This piece stands on the road under a car jack and carries its two lower arms. Measure from the ground, midway between the arm pivots.

- Pivots: two rivets across the jack at 15.5 mm either side, 22.5 mm up. Each has a 9.35 mm shank and an 8 mm tail that sits in the far wall.
- Arms: 33.6 mm wide outside, swinging from 6.5° to 70°. Their teeth come down to 5.5 mm above the ground at the arms' outer faces. When closed, their undersides are 11.9 mm up at 62 mm from the middle.
- Above: the saddle comes down to 47 mm.
- Load: each arm pushes its rivet down and inward with up to 11.2 kN, shared by two walls.

Overall width may reach 95 mm. Expect firm ground, wet, salt and grit. We need 200,000 a year.

The base has to hold two rivets close beside the arms and yet stand broad on the road. I press it from one 2.5 mm sheet of S355 as a bow-tie: 39.2 mm wide at the waist, which leaves 0.3 mm beside each arm, and 84 mm across the feet. It is 124 mm long.

A wall takes 5.6 kN from a rivet. On the 8 mm tail that is 5600 / (8 × 2.5) = 280 MPa, which rules out S235. The walls rise to 35 mm, leaving 7.75 mm of metal above the larger holes, and fall to a 7 mm rim that passes under the closed arms. Inside bends of 4 mm suit the press and still clear the teeth by just under 0.2 mm.

Shallow embosses stiffen the feet. The holes, 9.5 mm in one wall and 8.2 mm in the other, are pierced after forming so that they line up. Paint protects the finished piece.

CAD program (CadQuery, mm):

```python
"""Base."""

import cadquery as cq
from math import radians, tan

PIVOT_X = 15.5  # half the rivet spacing, and the pitch radius of the teeth
PIVOT_Z = 22.5
SIDE_PLAY = 0.3  # between painted walls
ARM_T = 2.5
UPPER_W = 28
LOWER_W = UPPER_W + 2 * (SIDE_PLAY + ARM_T)
BASE_T, BASE_BEND = 2.5, 4
BASE_L, BASE_H, RIM_H = 124, 35, 7
BASE_W = LOWER_W + 2 * (SIDE_PLAY + BASE_T)  # at the waist
WAIST_X, WAIST_R, FOOT_ANGLE, FOOT_R = 32, 14, 54, 9
CREST_X, CREST_R, RIM_X = 31, 10, 59
PAD_X, PAD_L, PAD_W, PAD_R, PAD_H, PAD_SLOPE = 39, 24, 22, 8, 2, 30  # embosses stiffen the feet
RIVET_HOLE = 9.5
TAIL_HOLE = 8.2


def base_form(inset, height=BASE_H):
    """The solid that the base's outer skin (inset 0) or inner skin (inset BASE_T) encloses."""
    waist_x = WAIST_X + inset * tan(radians(FOOT_ANGLE / 2))
    waist_y = BASE_W / 2 - inset
    foot_x = BASE_L / 2 - inset
    foot_y = waist_y + (foot_x - waist_x) * tan(radians(FOOT_ANGLE))
    half = [(waist_x, -waist_y), (foot_x, -foot_y), (foot_x, foot_y), (waist_x, waist_y)]
    form = (
        cq.Workplane("XY", origin=(0, 0, inset))
        .polyline(half + [(-x, -y) for x, y in half])
        .close()
        .extrude(height - inset)
        .edges("|Z")
        .edges("not(<X or >X)")
        .fillet(WAIST_R + inset)
        .edges("|Z")
        .edges("<X or >X")
        .fillet(FOOT_R - inset)
        .faces("<Z")
        .edges()
        .fillet(BASE_BEND + BASE_T - inset)
    )

    grow = inset * tan(radians(PAD_SLOPE / 2))
    pad = (
        cq.Sketch()
        .rect(PAD_L + 2 * grow, PAD_W + 2 * grow)
        .vertices()
        .fillet(PAD_R + grow)
        .reset()
    )
    pads = (
        cq.Workplane("XY", origin=(0, 0, inset))
        .pushPoints([(-PAD_X, 0), (PAD_X, 0)])
        .placeSketch(pad)
        .extrude(PAD_H, taper=90 - PAD_SLOPE)
        .faces(">Z")
        .edges()
        .fillet(BASE_T + inset)
    )
    form = form.cut(pads)
    foot = [edge for wire in form.faces("<Z").val().innerWires() for edge in wire.Edges()]
    return form.newObject(foot).fillet(2 * BASE_T - inset)


def rivet_holes(z, width):
    """The rivets pass the near wall; their shoulders seat on the far wall."""
    holes = cq.Workplane("XZ")
    for d, way in ((RIVET_HOLE, 1), (TAIL_HOLE, -1)):
        holes = holes.union(
            cq.Workplane("XZ")
            .pushPoints([(-PIVOT_X, z), (PIVOT_X, z)])
            .circle(d / 2)
            .extrude(way * width / 2)
        )
    return holes


half = [(BASE_L, 0), (BASE_L, RIM_H), (RIM_X, RIM_H), (CREST_X, BASE_H)]
side = (
    cq.Workplane("XZ")
    .polyline(half + [(-x, z) for x, z in reversed(half)])
    .close()
    .extrude(BASE_L, both=True)
    .edges("|Y")
    .edges(">Z")
    .fillet(CREST_R)
)

result = (
    base_form(0)
    .cut(base_form(BASE_T))
    .intersect(side)
    .cut(rivet_holes(PIVOT_Z, BASE_W))
)
```
